On two of a machine's guard doors, the frame must step down and in to clear a gearbox that stands out through the door's upper corner. This part is the level bar of that step. Take the top of the door's short outer upright as datum: the bar starts there and runs 300 mm inward, its upper face level with the datum, to the foot of a second upright that climbs on to the roof. The gearbox's underside hangs 12 mm above the datum, so nothing may rise above the bar. Both uprights are 25.4 mm square tubes, and the frame is welded flat and flush. A person may lean on the bar with 300 N. The yearly number is 60.

One end turns down and the other up, so the two 45° mitres are parallel: seen from the side, the bar is a parallelogram, 300 mm long on its upper and its lower face alike. Cut the usual way, with mitres facing each other, it would fit only one of its corners.

It uses 25.4 x 1.2 mm square tube in S235, the same size as the uprights, so that the cut faces meet all round. At 300 N in the middle, the moment is 300 x 300/4 = 22.5 N m, and the stress about 26 MPa.

The upper face is plain, with no holes or fittings, which keeps the full 12 mm under the gearbox. The bar is sawn and welded in, then powder-coated with the door.

CAD program (CadQuery, mm):

```python
"""Guard ledge.

x runs inward from the datum, the top of the short outer upright. The upper face lies in y = 0 and +y points down; z runs across the bar from its middle.
"""

import math
import cadquery as cq

GUARD_TUBE = 25.4
GUARD_WALL = 1.2
GUARD_IN, GUARD_OUT, GUARD_LOW, GUARD_KNEE, GUARD_TOP, GUARD_SLOPE = 1115, 1735, 815, 1193, 1470, 58
GUARD_TOE = GUARD_OUT - (GUARD_KNEE - GUARD_LOW) / math.tan(math.radians(GUARD_SLOPE))
NOTCH_Y, NOTCH_Z = 1435, 1241
TOE_MITRE, KNEE_MITRE = GUARD_SLOPE / 2, (90 - GUARD_SLOPE) / 2
HEEL, TOE, KNEE, BROW, CROWN = (GUARD_IN, GUARD_LOW), (GUARD_TOE, GUARD_LOW), (GUARD_OUT, GUARD_KNEE), (GUARD_OUT, GUARD_TOP), (GUARD_IN, GUARD_TOP)
LIP, NOOK, EAVE = (GUARD_OUT, NOTCH_Z), (NOTCH_Y, NOTCH_Z), (NOTCH_Y, GUARD_TOP)
GUARD_BARS = {  # from, to, and the mitre at each
    "Guard post": (CROWN, HEEL, 45, 45),
    "Guard sill": (HEEL, TOE, 45, TOE_MITRE),
    "Guard slope": (TOE, KNEE, TOE_MITRE, KNEE_MITRE),
    "Guard nose": (KNEE, BROW, KNEE_MITRE, 45),
    "Guard head": (BROW, CROWN, 45, 45),
    "Guard inner sill": (HEEL, TOE, 0, TOE_MITRE),
    "Guard inner head": (BROW, CROWN, 45, 0),
    "Guard stub": (KNEE, LIP, KNEE_MITRE, 45),
    "Guard ledge": (LIP, NOOK, 45, -45),
    "Guard jamb": (NOOK, EAVE, -45, 45),
    "Guard short head": (EAVE, CROWN, 45, 45),
    "Guard inner stub": (KNEE, LIP, KNEE_MITRE, 0),
    "Guard inner short head": (EAVE, CROWN, 0, 0),
}


def tan(degrees):
    return math.tan(math.radians(degrees))


def rounded_bar(size, r, start, length):
    return (
        cq.Workplane("YZ", origin=(start, GUARD_TUBE / 2, 0))
        .rect(size, size)
        .extrude(length)
        .edges("|X")
        .fillet(r)
    )


name = "Guard ledge"

start, end, first, last = GUARD_BARS[name]
length, t = math.dist(start, end), GUARD_TUBE

tube = rounded_bar(t, 2 * GUARD_WALL, -t, length + 3 * t).cut(
    rounded_bar(t - 2 * GUARD_WALL, GUARD_WALL, -t, length + 3 * t)
)

# side view of the bar between its two mitres
mitres = (
    cq.Workplane("XY")
    .polyline([
        (-t * tan(first), -t),
        (length + t * tan(last), -t),
        (length - 2 * t * tan(last), 2 * t),
        (2 * t * tan(first), 2 * t),
    ])
    .close()
    .extrude(t, both=True)
)

result = tube.intersect(mitres)
```
